- Carries the chuck of a dividing head and is turned by hand. Distances are in mm from the tilt axis, nose ahead.
- Nose: 1½ in × 8 thread and 1½ in register; shoulder 58 ahead, end 92 ahead. Morse taper 3 socket. An 18 mm bar passes right through.
- Index plate: bore 54, seated 51 ahead, six M4 screws on a 65 circle.
- Bearing holder: bore 75.5, from 50 to 39 ahead; chips must not pass.
- Tapered bearing 45 × 75 × 20: 42 to 22 ahead.
- Worm wheel: bore 40, 22 ahead to 11 behind; key 12 × 8 × 22; nut M40 × 1.5, 11 long.
- Lock ring: bore 38, 33 to 47 behind.
- Plain iron journal: bore 32, 47 to 70 behind.
- Thrust bearing, bore 30; then an M30 × 1.5 collar, 74 to 86 behind.
- Loads: 1,000 N across the jaw ends, 194 ahead; 40 Nm about the axis.
- 600 a year, in coolant.

Every seat lies on one axis, so the spindle is turned from 42CrMo4 bar. It is nitrided for wear, which distorts it little, and then the seats and the taper socket are ground.

The diameters fall from 45 mm at the bearing to 30 mm at the tail. Bearing, wheel and nut therefore slide on from the rear, each over smaller seats.

A 75 mm flange carries the index plate. It runs in the holder's bore with a gap of 0.25 mm, which keeps chips from the bearing.

The 20 mm bore passes the bar and leaves 5 mm of steel under the keyway. The nose is weakest in its thread relief, 33.5 mm across over the taper socket. There the cut bends it to about 1,000 × 125 / 2,900 = 43 MPa.

The rear journal carries 1,000 × 162 / 90.5 = 1.8 kN. Over 32 × 23 mm that is 2.4 MPa, light enough for a plain bearing at hand speed.

The part in OpenSCAD (millimetres):

```openscad
// Spindle.

$fn = 192;
eps = 0.1;

THRUST_X = 70;
BORE = 20;
MT3_D = 23.825;
MT3_TAPER = 0.0502;  // Morse taper 3
NOSE_D = 38.1;
NOSE_NECK = 33.5;
NOSE_END = -92;
NOSE_RELIEF = -72;
NOSE_SHOULDER = -58;
FLANGE_D = 75;
FLANGE_X = -51;
BEARING_ID = 45;
BEARING_X = -42;
BEARING_REAR = -22;
CONE_SEAT = BEARING_ID + 0.01;
SEAT_D = 40;
WHEEL_REAR = 11;
NUT_THREAD = 40;
DRUM_X = 24;
DRUM_D = 38;
JOURNAL_D = 32;
REGISTER_FIT = NOSE_D - 0.01;
DRUM_FIT = DRUM_D - 0.03;
JOURNAL_FIT = JOURNAL_D - 0.02;
KEY_W = 12;
KEY_L = 22;
KEY_X = -7;
KEY_DEPTH = 5;
TAIL_D = 30;
TAIL_END = 87;
DIAL_BORE = 54;
DIAL_SCREWS = 6;
DIAL_PCD = 65;
LOCK_X = 40;
RING_T = 14;
RING_SEAT = LOCK_X + RING_T / 2;

seat = SEAT_D - 0.01;
pilot = DIAL_BORE - 0.02;

function point(corner) = [corner[0] / 2, corner[1]];
function toward(a, b, distance) = a + distance * (b - a) / norm(b - a);

// Revolves a half section about z. A corner is [diameter, z], or [diameter, z, chamfer].
module turned(corners) {
    n = len(corners);
    rotate_extrude()
        polygon([
            for (i = [0 : n - 1])
                let (p = point(corners[i]),
                     before = point(corners[(i + n - 1) % n]),
                     after = point(corners[(i + 1) % n]),
                     size = corners[i][2])
                each len(corners[i]) == 3
                    ? [toward(p, before, size), toward(p, after, size)]
                    : [p]
        ]);
}

module keyway() {
    translate([SEAT_D / 2 - KEY_DEPTH, 0, KEY_X])
        rotate([90, 0, 90])
            linear_extrude(KEY_DEPTH + eps)
                hull()
                    for (side = [-1, 1])
                        translate([0, side * (KEY_L - KEY_W) / 2])
                            circle(d = KEY_W);
}

module dial_screw_holes() {
    for (k = [0 : DIAL_SCREWS - 1])
        rotate([0, 0, 360 * k / DIAL_SCREWS])
            translate([DIAL_PCD / 2, 0, FLANGE_X - eps])
                cylinder(r = 2, h = BEARING_X - 1 - FLANGE_X + 2 * eps);
}

difference() {
    turned([
        [MT3_D, NOSE_END], [NOSE_D, NOSE_END, 2], [NOSE_D, NOSE_RELIEF], [NOSE_NECK, NOSE_RELIEF],
        [NOSE_NECK, NOSE_RELIEF + 6], [REGISTER_FIT, NOSE_RELIEF + 6], [REGISTER_FIT, NOSE_SHOULDER],
        [pilot, NOSE_SHOULDER, 0.5], [pilot, FLANGE_X], [FLANGE_D, FLANGE_X, 0.5],
        [FLANGE_D, BEARING_X - 1], [56, BEARING_X - 1], [56, BEARING_X],
        [CONE_SEAT, BEARING_X], [CONE_SEAT, BEARING_REAR - 0.5, 1],
        [seat, BEARING_REAR - 0.5], [seat, WHEEL_REAR - 3],
        [NUT_THREAD - 2.5, WHEEL_REAR - 3], [NUT_THREAD - 2.5, WHEEL_REAR],
        [NUT_THREAD, WHEEL_REAR], [NUT_THREAD, DRUM_X - 1], [DRUM_FIT, DRUM_X],
        [DRUM_FIT, RING_SEAT - 1, 1], [JOURNAL_FIT, RING_SEAT - 1],
        [JOURNAL_FIT, THRUST_X - 0.5, 0.5], [TAIL_D, THRUST_X - 0.5], [TAIL_D, TAIL_END, 1], [BORE, TAIL_END],
        [BORE, NOSE_END + (MT3_D - BORE) / MT3_TAPER]
    ]);
    keyway();
    dial_screw_holes();
}
```
